This part joins two folding blades to a drone's motor. Origin: the motor's top face, on the shaft's axis.

From the motor come a shaft head, 16 mm across and 2 mm high, and four M3 threads at (±8.5, ±8.5). Each blade turns on a clamped bush, 12 mm across and 12.8 mm long, at x = ±30, held by an M6 bolt from above. The blade's eye is 32 mm across, and the blade swings 110 degrees each way. A 3 mm cap plate closes the top and takes the bolts' heads; the four M3 screws pass through cap and hub into the motor.

At 4,400 rpm each blade pulls outward with 2.6 kN. Together they lift 119 N and take 4 N m. Balance matters. The hub works in rain and spray mist. Four per machine, 1,600 a year.

The blades pull straight against each other, so the hub is a tie bar first. I mill it from 6061-T6: a plate 6 mm thick, 32 mm wide in the middle and 26 mm round each blade bolt. The blade's middle lies 9.8 mm above the plate's, so if the plate took all of the 2.6 kN, the 120 mm² beside the M6 thread would see 22 MPa of tension and 212 MPa of bending, too near the alloy's yield of about 276 MPa. So the cap has to be a second tie bar: it takes about 1.5 kN and the plate 1.1 kN, which is 9 MPa of tension, and most of the bending goes.

Two posts rise 12.8 mm from the plate, exactly the bush's length, so the cap clamps posts and bushes together. They stand from 5 to 12 mm off the axis, 2 mm short of the blade's eye, and are 26 mm wide. The M3 screws run through them, so tightening doesn't bend the cap.

A pilot of 16.05 mm, 2.5 mm deep, centres the hub on the shaft's head for balance. The screws then only clamp.

The model, in FreeCAD:

```python
"""Propeller hub."""

import math
import FreeCAD as App
import Part
from FreeCAD import Vector

BLADE_PIVOT = 30
BLADE_ROOT_T = 10
BLADE_WASHER, BLADE_SPRING = (24, 12.2, 1), (18, 12.2, 0.2, 0.8)  # the wave washer is 1.4 high when free; it lies under the blade, so that lift doesn't flatten it
PROP_HUB_T = 6
PROP_HUB_W = 32
HUB_END_D = 26
POST_XS = (5, 12)
POST_W = 26
HUB_PILOT = (16.05, 2.5)
HUB_SCREWS = [(x, y) for x in (-8.5, 8.5) for y in (-8.5, 8.5)]


def oblong(z, half_x, half_y, radius, height, x=0, y=0):
    """A block with rounded upright edges, standing at height z."""
    block = Part.makeBox(2 * half_x, 2 * half_y, height, Vector(x - half_x, y - half_y, z))
    return block.makeFillet(radius, [e for e in block.Edges if e.BoundBox.ZLength > height / 2])


def drill(points, d, depth):
    """Cylinders upward from each of a list of points, to cut away."""
    return [Part.makeCylinder(d / 2, depth, Vector(x, y, 0)) for x, y in points]


BLADE_SEAT = BLADE_SPRING[3] + BLADE_WASHER[2] + BLADE_ROOT_T / 2
BLADE_GAP = BLADE_SEAT + BLADE_ROOT_T / 2 + BLADE_WASHER[2]


def hub_outline():
    """The outline that a band takes round the hub's middle and its two ends."""
    middle, end = PROP_HUB_W / 2, HUB_END_D / 2
    lean = math.asin((middle - end) / BLADE_PIVOT)
    mx, my = middle * math.sin(lean), middle * math.cos(lean)
    ex, ey = BLADE_PIVOT + end * math.sin(lean), end * math.cos(lean)
    tip = BLADE_PIVOT + end
    edges = [
        Part.Arc(Vector(ex, -ey, 0), Vector(tip, 0, 0), Vector(ex, ey, 0)),
        Part.LineSegment(Vector(ex, ey, 0), Vector(mx, my, 0)),
        Part.Arc(Vector(mx, my, 0), Vector(0, middle, 0), Vector(-mx, my, 0)),
        Part.LineSegment(Vector(-mx, my, 0), Vector(-ex, ey, 0)),
        Part.Arc(Vector(-ex, ey, 0), Vector(-tip, 0, 0), Vector(-ex, -ey, 0)),
        Part.LineSegment(Vector(-ex, -ey, 0), Vector(-mx, -my, 0)),
        Part.Arc(Vector(-mx, -my, 0), Vector(0, -middle, 0), Vector(mx, -my, 0)),
        Part.LineSegment(Vector(mx, -my, 0), Vector(ex, -ey, 0)),
    ]
    return Part.Face(Part.Wire([edge.toShape() for edge in edges]))


def blade_pivots():
    return [(side * BLADE_PIVOT, 0) for side in (1, -1)]


def hub_posts(z):
    return [oblong(z, (POST_XS[1] - POST_XS[0]) / 2, POST_W / 2, 2, BLADE_GAP, side * sum(POST_XS) / 2) for side in (-1, 1)]


hub = hub_outline().extrude(Vector(0, 0, PROP_HUB_T))
hub = hub.multiFuse(hub_posts(PROP_HUB_T)).removeSplitter()
holes = drill([(0, 0)], *HUB_PILOT)  # its pilot on the shaft's head
holes += drill(HUB_SCREWS, 3.2, PROP_HUB_T + BLADE_GAP)
holes += drill(blade_pivots(), 6, PROP_HUB_T)
hub = hub.cut(holes)

result = hub
Part.show(result)
```
